Design the upright that guides a wheel spring and ends the suspension's stroke. It stands between two plates whose facing surfaces are 166 apart; each has a 6.6 hole for an M6 screw on its axis. Heights are from the lower plate.

The tail of the suspension arm lies from 17 to 32 at rest and moves 14 up and 14 down. It has a 15.5 hole, which shifts about 1.3 sideways as the arm swings, and must never touch the upright. A rubber washer, 12 bore, 20 outside and 3 thick, cushions each end of the stroke; the lower one lies on the plate. The coil spring is 21 inside and 26 outside, and fills the space from the tail to the upper plate.

The hardest landing pushes the tail up with 620 N. Indoor use, with some damp from floor cleaning. We build 600 a year.

Two diameters do all of it, so this is a turned part from 20 mm free-cutting bar, zinc plated against the damp.

The lower 49 mm is 12 in diameter. In the arm's 15.5 hole that leaves 1.75 all round, more than the 1.3 of shift, and it still has 3 of wall round an M6 thread. Above it the full 20 fits the spring's 21 bore with 0.5 a side, which keeps a long, soft spring from bowing.

The step between them is the upper stop. The tail's top is at 32, plus 14 of stroke and 3 of washer makes 49. The step has 201 mm² of face, so 620 N presses it with about 3 MPa. Both ends are tapped M6, 15 deep, and the length is the plates' 166, so the guide also ties them together. The end edges are broken by 0.5.

CAD program (build123d, mm):

```python
"""Guide. A post that passes freely through the carrier's tail; its shoulder ends the stroke, and its upper part guides the spring."""

from build123d import *

ON_BASE = (Align.CENTER, Align.CENTER, Align.MIN)
PITCH = {3: 0.5, 4: 0.7, 5: 0.8, 6: 1}
THICK_T = 6
BASE_Z = 76
CHASSIS_Z = 248
BASE_TOP = BASE_Z + THICK_T
POST_THREAD = 15
POST_DRILLED = 19
CARRIER_H = 22
PIVOT_Z = 103
GUIDE_D = 12
GUIDE_TOP_D = 20
TAIL_STROKE, BUFFER_T = 14, 3
CARRIER_TOP = PIVOT_Z + CARRIER_H / 2
SHOULDER_Z = CARRIER_TOP + TAIL_STROKE + BUFFER_T


def ring(outer, inner, z0, z1):
    with BuildPart() as part:
        with BuildSketch(Plane.XY.offset(z0)):
            Circle(outer)
            if inner:
                Circle(inner, mode=Mode.SUBTRACT)
        extrude(amount=z1 - z0)
    return part.part


def tapped_ends(length):
    """An M6 hole in each end of a bar that stands on z = 0."""
    tap, core = 3, (6 - PITCH[6]) / 2
    end = [(0, 0), (tap + 0.4, 0), (tap, 0.4), (tap, POST_THREAD), (core, POST_THREAD), (core, POST_DRILLED), (0, POST_DRILLED + 1.5)]
    with BuildPart() as part:
        with BuildSketch(Plane.XZ):
            Polygon(*end, align=None)
            Polygon(*[(r, length - z) for r, z in end[::-1]], align=None)
        revolve(axis=Axis.Z)
    return part.part


POST_L = CHASSIS_Z - BASE_TOP

with BuildPart() as part:
    Cylinder(GUIDE_D / 2, POST_L, align=ON_BASE)
    add(ring(GUIDE_TOP_D / 2, 0, SHOULDER_Z - BASE_TOP, POST_L))
    chamfer([part.edges().sort_by(Axis.Z)[k] for k in (0, -1)], 0.5)
    add(tapped_ends(POST_L), mode=Mode.SUBTRACT)

result = part.part
```
